An exhibition robot lowers a camera on a light tubular boom. The piece wanted here joins the boom's tube to the journal that turns it.

Requirements, from the pivot axis:

- Journal: 7.96 mm, with a flat 3 mm from its axis over the middle 20 mm. It is pushed through from the side.
- The bearing flanges on either side stand 24.4 mm apart.
- Tube: 22 mm outside, 20 mm bore. A notch in its underside, 3.06 mm wide with its round end centred 5.5 mm from the tube's end, sets its angle.
- The boom turns from level to 92°. There a 4 mm fixed pin meets this piece's upper side, 16 mm along the boom, with the pin's centre 16 mm off the boom's axis.
- A clutch limits the torque to 2.4 N m, so the pin presses with up to 150 N.
- The deck is 26 mm below the pivot.
- Three a year.

The piece needs an accurate cross bore, flat sides and a round spigot, so it is milled from 6061-T6, with outline and bore in one set-up.

The body is 24 mm wide, which leaves 0.2 mm at each bearing flange. It is 28 mm deep: a half round about the pivot that runs into flat sides up to a shoulder at 22 mm. The flat upper side, 14 mm off the axis, meets the 4 mm pin exactly at 92°, and solid metal takes the 150 N. The lower side clears the deck by 12 mm when the boom is level.

Two M3 set screws, 6 mm either side of the middle, bear on the journal's flat, so the journal can be drawn out for repair. The spigot is 19.8 mm in diameter and 16 mm long, with 0.2 mm for adhesive in the tube. A 3 mm pin, 6 mm long and 5 mm past the shoulder, lies in the tube's notch. It is pressed in until it stands 0.9 mm proud of the spigot, and the press fit holds it there. It must not be driven home: the blind hole is 5.9 mm deep, so the pin would then stand only 0.1 mm proud and miss the notch.

The part in OpenSCAD (millimetres):

```openscad
// Boom hub. Two set screws hold it on its journal. The origin is on the pivot axis, z runs along the boom, and x points up when the boom is level.

$fn = 96;
eps = 0.01;

LEAD_IN = 0.4;  // chamfers on spigots
MOUTH = 0.3;  // chamfers on the bores that take them
DRILL_POINT = 0.3;  // the length of a drill's cone, in diameters
BOND_GAP = 0.2;  // on the diameter of a bonded spigot
PRESS = 0.012;
KEY_D = 3;
KEY_AT = 5;
MAST_D = 36;
BOOM_D = 22;
BOOM_WALL = 1;
HUB_R = 14;
HUB_W = 24;
HUB_SHOULDER = 22;
HUB_SPIGOT = 16;
HUB_SET_Y = 6;
HUB_KEY_FLOOR = 4;
STUB_D = 8;

// The room of a bore along z, centred, with a lead-in at each mouth.
module seat(d, length) {
    r = d / 2;
    end = length / 2;
    rotate_extrude()
        polygon([
            [0, -end - 1],
            [r + MOUTH + 1, -end - 1],
            [r, MOUTH - end],
            [r, end - MOUTH],
            [r + MOUTH + 1, end + 1],
            [0, end + 1]
        ]);
}

// The room of a hole under z = 0 that ends in the drill's point.
module blind_hole(d, depth) {
    rotate_extrude()
        polygon([
            [0, 0],
            [d / 2, 0],
            [d / 2, -depth],
            [0, -depth - DRILL_POINT * d]
        ]);
}

// The room of a key pin's hole, from -x down to that radius.
module key_seat(z, floor = 0) {
    translate([-MAST_D, 0, z])
        rotate([0, -90, 0])
            blind_hole(KEY_D - PRESS, MAST_D - floor);
}

BOOM_SPIGOT_D = BOOM_D - 2 * BOOM_WALL - BOND_GAP;

module spigot(d, length) {
    r = d / 2;
    cylinder(r = r, h = length - LEAD_IN);
    rotate_extrude()
        polygon([
            [0, 0],
            [r, 0],
            [r, length - LEAD_IN],
            [r - LEAD_IN, length],
            [0, length]
        ]);
}

module hub() {
    difference() {
        union() {
            rotate([90, 0, 0])
                linear_extrude(height = HUB_W, center = true) {
                    circle(HUB_R);
                    translate([-HUB_R, 0])
                        square([2 * HUB_R, HUB_SHOULDER]);
                }
            spigot(BOOM_SPIGOT_D, HUB_SHOULDER + HUB_SPIGOT);
        }
        rotate([90, 0, 0])
            seat(STUB_D, HUB_W);
        for (side = [1, -1])
            translate([0, side * HUB_SET_Y, 0])
                rotate([0, 90, 0])
                    cylinder(r = 1.5, h = HUB_R + eps);
        key_seat(HUB_SHOULDER + KEY_AT, HUB_KEY_FLOOR);
    }
}

hub();
```
